- Lies between a 100 kg battery and its steel tray in an off-road vehicle, so that the case doesn't drum or chafe on the tray.
- The battery's base is 530 x 370 mm, flat, and held 3 mm above the tray by bolted feet.
- The feet reach under the base at both ends and leave 512 mm free between them, measured from the centre of the base equally each way.
- The tray is 390 mm wide inside. Its floor is flat and painted.
- Damp is possible, and so is heat from the battery. The pad must stay put while the battery is lowered onto it.
- Needed: 400 a year.

The 3 mm gap sets the thickness. Thicker rubber would hold the feet off the tray, and thinner would leave the case free to drum. I use EPDM sheet, which stands damp and warmth, with an adhesive back so that it can't creep while the battery comes down.

Length follows from the feet: 500 mm leaves 6 mm at each end. A pad of 510 mm would leave 1 mm. That is too little for rubber that is laid by hand: stuck down 2 mm out of place, such a pad lies 1 mm under the feet at one end, and their bolts then clamp rubber and can work loose. Width is free, and 350 mm keeps the edges 10 mm inside the case, where they can't be caught and rolled up. The corners are rounded to 15 mm so that they don't peel.

Pressure is no concern, even if the pad carried everything: 981 N over 0.175 m² is 5.6 kPa. A plain outline like this is cut by laser from the sheet, without a tool.

The part in FreeCAD (millimetres):

```python
"""Battery pad."""

import FreeCAD as App
import Part
from FreeCAD import Vector

SKIN = 3
BATTERY_SIZE = (530, 370, 260)

width, height = BATTERY_SIZE[0] - 30, BATTERY_SIZE[1] - 20  # ends 6 short of the battery's feet
thickness = SKIN
corner = 15

plate = Part.makeBox(width, height, thickness, Vector(-width / 2, -height / 2, 0))
upright = [e for e in plate.Edges if e.BoundBox.ZLength > thickness / 2]
plate = plate.makeFillet(corner, upright)

result = plate
Part.show(result)
```
